Both links of a robot arm are rectangular tubes that start on a flat face: one on a servo's case, the other on a bracket. The same part must join tube to face in both places, so six are needed a year.

- Face: four M4 threads at 20 x 50 mm, centred on the tube. They are 11 mm deep in the servo, and go right through the bracket's 10 mm.
- Tube: 36 x 66 mm inside, corners of radius 2, walls 2 mm thick. Its end rests on the face. Its sides have 4.5 mm holes 10 mm from the end, 14 mm above and below the middle.
- On the servo, a 6 mm lead with its sealed plug comes out at the centre and runs on down the tube.
- Worst load, at the servo: 110 N upward, 473 mm out, so 52 N m in the vertical plane.
- The tube must come off without undoing the part from the face.
- Outdoor use.

52 N m has to pass from a thin tube into four screws, so I make a solid block of 6061, milled and anodised.

It measures 35.8 x 65.8 mm, which leaves 0.2 mm in the tube. Corners of radius 3 clear the tube's 2, and a 1 mm chamfer round the free end leads the tube on.

Four through holes take M4 x 30 screws into the face. As the joint tips about its upper edge, each lower screw pulls about 440 N, which M4 carries easily.

The tube is held by four M4 screws from the sides, into threads 8 mm deep. With the tube's end resting on the face, they bear up to about 450 N each, or 56 MPa on the 2 mm wall. The length of 20 mm puts those threads in the middle of the block, and at ±14 mm they pass between the through holes and the bore.

That bore, 16 mm wide at the centre, lets the lead through with its plug on.

The part in CadQuery (millimetres):

```python
"""Tube plug. It lies against the face at z = 0, and z runs out along the tube's middle; y is up."""

import cadquery as cq

RIGHT, LEFT = -1, 1
SIDES = (RIGHT, LEFT)
PITCH = {2.5: 0.45, 3: 0.5, 4: 0.7, 5: 0.8, 6: 1, 8: 1.25}
CLEAR = {2.5: 2.9, 3: 3.4, 4: 4.5, 5: 5.5, 6: 6.6, 8: 9}  # ISO 273 medium
SLIP, BEVEL = 0.2, 1  # play of a plug in a tube or channel, and the chamfer that leads it in
TUBE_H, TUBE_W, TUBE_WALL, TUBE_R = 70, 40, 2, 4
PLUG_L, PLUG_HOLES, PLUG_SCREW_Z, PLUG_WAY_D = 20, (20, 50), 14, 16


def tapped(plane, points, inward, d, depth):
    """Blind threads, drilled three pitches deeper."""
    start = cq.Workplane(plane).pushPoints(points)
    thread = start.circle(d / 2).extrude(inward * depth)
    drill = start.circle(round(d - PITCH[d], 2) / 2).extrude(inward * (depth + 3 * PITCH[d]))
    return thread.union(drill)


PLUG_W, PLUG_H = TUBE_W - 2 * TUBE_WALL - SLIP, TUBE_H - 2 * TUBE_WALL - SLIP

plug = (
    cq.Workplane("XY")
    .box(PLUG_W, PLUG_H, PLUG_L, centered=(True, True, False))
    .edges("|Z")
    .fillet(TUBE_R - 1)
    .faces(">Z")
    .chamfer(BEVEL)
    .faces(">Z")
    .workplane(origin=(0, 0, PLUG_L))
    .rarray(*PLUG_HOLES, 2, 2)
    .hole(CLEAR[4])
    .faces(">Z")
    .workplane(origin=(0, 0, PLUG_L))
    .hole(PLUG_WAY_D)
)
for side in SIDES:
    plane = cq.Plane.named("YZ", origin=(side * PLUG_W / 2, 0, PLUG_L / 2))
    plug = plug.cut(tapped(plane, [(-PLUG_SCREW_Z, 0), (PLUG_SCREW_Z, 0)], -side, 4, 8))

result = plug
```
